Magnet body of a 24 V spring-applied brake. Datum: rear face; angles from one horizontal axis.

- Housing: 52 mm bore, 4 mm deep, which centres it; M3 screws from behind at 23 mm radius, at 30°, 150° and 270°.
- Bearing clamp behind it: three collars, 3.7 mm across, reach in by 0.6 mm at 17 mm radius, at 60°, 180° and 300°; the tips of their M2.5 screws reach in by 1.5 mm.
- Coil on its bobbin: 26.2 mm bore, 39.6 mm outside, 16.8 mm long. Two 1 mm leads leave at 90°.
- Armature: pulled from 0.2 mm in front of a pole face at 21 mm, and from 0.3 mm once wear and tolerances have opened the gap.
- Six springs, 4 mm across and 12.2 mm long with the brake on, push the armature with 134 N in all.
- A fixed plate in front is held by M3 screws in line with the rear ones.
- Shaft: 12.4 mm, turning.
- Hot coil at low voltage: about 335 ampere-turns.

This part is a magnetic circuit first. Two ring poles stand round a groove from 26 to 40 mm, 17 mm deep. The inner pole has 377 mm² of face; the 4 mm floor has 327 mm² where the flux turns outward, so the two are roughly matched. I estimate a pull of 226 N across the new gap against the springs' 134 N, but only 145 N against about 130 N at 0.3 mm. That worn gap is the tight case; both pulls are still to be tested.

Cut from solid, over a third of the blank would be chips. Soft iron powder, pressed and sintered, brings the groove and bore with it. Holes are drilled, and the pilot and pole faces ground.

The outer pole is 6 mm wide, so it has room for the spring pockets, 4.2 mm across and 12 mm deep, on a 23 mm radius. The three M3 holes lie between them and run right through: one hole takes the plate's screw from the front and the housing's from behind. A 4 mm slot lets the leads out, and rear pockets, 4 mm across and 2 mm deep, clear the clamp's collars and screw tips.

The model, in CadQuery:

```python
"""Brake yoke."""

import math
import cadquery as cq

BODY = 60
BRAKE_D, BRAKE_PLAY, BRAKE_BORE_D = 52, 0.05, 14
YOKE_L = 21
YOKE_POCKET_D = 4
YOKE_POCKET_DEPTH = 2
GROOVE_INNER_D, GROOVE_OUTER_D, GROOVE_DEPTH = 26, 40, 17
BRAKE_SCREW_R, BRAKE_SCREW_ANGLE = 23, 30
SPRINGS, SPRING_CIRCLE_R, SPRING_POCKET_D, SPRING_POCKET_DEPTH = 6, 23, 4.2, 12
LEAD_SLOT_W = 4
LEAD_SLOT_DEPTH = 5
RETAINER_SCREW_R = 17
RETAINER_SCREW_ANGLE = 60


def polar(r, angle):
    return r * math.cos(math.radians(angle)), r * math.sin(math.radians(angle))


def ring_of(r, count, first=0):
    return [polar(r, first + k * 360 / count) for k in range(count)]


BRAKE_HOLES = ring_of(BRAKE_SCREW_R, 3, BRAKE_SCREW_ANGLE)
SPRING_HOLES = ring_of(SPRING_CIRCLE_R, SPRINGS)
RETAINER_HOLES = ring_of(RETAINER_SCREW_R, 3, RETAINER_SCREW_ANGLE)


def turned(profile):
    """The solid of a closed (radius, z) profile about z."""
    return cq.Workplane("XZ").polyline(profile).close().revolve(360, (0, 0, 0), (0, 1, 0))


def yoke_blank(stock=0.0):
    """Two poles round the coil's groove."""
    r, floor, top = (BRAKE_D - BRAKE_PLAY) / 2 + stock, YOKE_L - GROOVE_DEPTH, YOKE_L + stock
    return turned([(BRAKE_BORE_D / 2, 0), (BRAKE_D / 2 - 0.9, 0), (BRAKE_D / 2 - 0.3, 0.5), (r, 0.5), (r, top), (GROOVE_OUTER_D / 2, top), (GROOVE_OUTER_D / 2, floor),
                   (GROOVE_INNER_D / 2, floor), (GROOVE_INNER_D / 2, top), (BRAKE_BORE_D / 2, top)])


retainer_pockets = (
    cq.Workplane("XY")
    .pushPoints(RETAINER_HOLES)
    .circle(YOKE_POCKET_D / 2)
    .extrude(YOKE_POCKET_DEPTH)
)
lead_slot = (
    cq.Workplane("XY", origin=(0, (GROOVE_INNER_D + GROOVE_OUTER_D) / 4, YOKE_L - LEAD_SLOT_DEPTH))
    .box(LEAD_SLOT_W, BODY / 2, LEAD_SLOT_DEPTH, centered=(True, False, False))
)
top_plane = cq.Workplane("XY", origin=(0, 0, YOKE_L))

result = (
    yoke_blank()
    .cut(retainer_pockets)
    .copyWorkplane(top_plane)
    .pushPoints(BRAKE_HOLES)
    .hole(3)
    .copyWorkplane(top_plane)
    .pushPoints(SPRING_HOLES)
    .hole(SPRING_POCKET_D, SPRING_POCKET_DEPTH)
    .cut(lead_slot)
)
```
